- Closes the outside of a cat toy's right wheel for good and hides screws and axle end.
- Distances run along the wheel's axis from the toy's mid-plane, in mm.
- ABS hub: its rim ends at 21.25 as a ring of radius 11.4 to 12.5. Inside, its web and the axle reach 23.05 at radius 3 and 22.08 at radius 8.9.
- TPU tyre: its bead lies on the hub from 19.3 to 20.6 and must stay there in play. The tyre leaves a recess of radius 14.45 and ends at 21.5. Owners stretch it off over this part to wash it.
- Nothing may stand beyond 25.
- The turning must show, and seem to spread outward, when the toy runs forward. This wheel then turns clockwise, seen from outside.
- Bites, and 0.8 m falls onto tile.
- 100,000 a year.

The cap has to clear the hub's web, stay inside 25 mm and give teeth no edge. A shallow dome does all three. It rises from 21.5 mm at its rim, flush with the tyre, to 24.5 mm in the middle. The 1.2 mm wall passes about 0.1 mm over the web.

I mould it in ABS, like the hub, so the two can be glued on the ring at 21.25 mm. A short skirt slips over the hub's 12.5 mm radius and centres it. The rim, 0.9 mm thick, reaches out to 14.4 mm radius. Its underside at 20.6 mm closes the bead's groove, yet its small height lets the tyre be stretched over it.

To show the turning I cut a round-bottomed spiral of two and three quarter turns into the dome. It winds outward anticlockwise, so clockwise rolling makes it spread. At 0.3 mm deep it leaves 0.9 mm of wall, and the mould's cavity forms it at no extra step.

The model, in CadQuery:

```python
"""Right wheel cap."""

import math
import cadquery as cq

TYRE_OUT = 21.5
CAP_R, CAP_TOP = 14.4, 24.5
CAP_WALL, CAP_EDGE = 1.2, 0.9
SPIRAL_START, SPIRAL_R, SPIRAL_PITCH, SPIRAL_HALVES, SPIRAL_RUN_OUT = -95, 2.3, 3.5, 5, 90
GROOVE_R, GROOVE_DEPTH = 0.55, 0.3
BEAD_R = 12.6
CAP_SEAT = 21.25
LEAD_IN = 0.3


def polar(radius, angle):
    return radius * math.cos(math.radians(angle)), radius * math.sin(math.radians(angle))


def spiral_groove(dome_r):
    """A round-bottomed groove of half circles on the dome, which winds outward clockwise."""
    path_r, centre = dome_r + GROOVE_R - GROOVE_DEPTH, cq.Vector(0, 0, CAP_TOP - dome_r)

    def on_path(r, angle):
        return centre + cq.Vector(*polar(r, angle), math.sqrt(path_r**2 - r**2))

    radii = [SPIRAL_R + k * SPIRAL_PITCH / 2 for k in range(SPIRAL_HALVES + 1)]
    turns = [on_path(r, SPIRAL_START - 180 * k) for k, r in enumerate(radii)]
    arcs = [(a, (a + b) * 0.5 - centre, 180) for a, b in zip(turns, turns[1:])]
    arcs.append((turns[-1], cq.Vector(0, 0, 1), SPIRAL_RUN_OUT))
    pieces = []
    for start, axis, angle in arcs:
        radial = start - centre
        plane = cq.Plane(origin=start, xDir=radial, normal=axis.cross(radial))
        arc = (
            cq.Workplane(plane)
            .circle(GROOVE_R)
            .revolve(
                angle,
                plane.toLocalCoords(centre).toTuple(),
                plane.toLocalCoords(centre - axis).toTuple(),
            )
        )
        pieces.append(arc.val())
    ends = (turns[0], on_path(radii[-1], SPIRAL_START - 180 * SPIRAL_HALVES - SPIRAL_RUN_OUT))
    return pieces + [
        cq.Solid.makeSphere(GROOVE_R + 0.03, end, cq.Vector(1, 0, 0), -90, 90, 360) for end in ends
    ]


def make_left_cap():
    rise, under, seat = CAP_TOP - TYRE_OUT, TYRE_OUT - CAP_EDGE, BEAD_R - CAP_WALL
    dome_r = (CAP_R**2 + rise**2) / (2 * rise)
    inner_r = dome_r - CAP_WALL
    centre_z = CAP_TOP - dome_r
    spring = (seat, centre_z + math.sqrt(inner_r**2 - seat**2))

    def arc_middle(radius, reach):
        half = math.asin(reach / radius) / 2
        return radius * math.sin(half), centre_z + radius * math.cos(half)

    cap = (
        cq.Workplane("XZ")
        .moveTo(0, CAP_TOP)
        .threePointArc(arc_middle(dome_r, CAP_R), (CAP_R, TYRE_OUT))
        .lineTo(CAP_R, under)
        .lineTo(BEAD_R + LEAD_IN, under)
        .lineTo(BEAD_R, under + LEAD_IN)
        .lineTo(BEAD_R, CAP_SEAT)
        .lineTo(seat, CAP_SEAT)
        .lineTo(*spring)
        .threePointArc(arc_middle(inner_r, seat), (0, CAP_TOP - CAP_WALL))
        .close()
        .revolve(360, (0, 0), (0, 1))
    )
    for cut in spiral_groove(dome_r):
        cap = cap.cut(cut)
    return cap


result = make_left_cap().mirror("YZ")
```
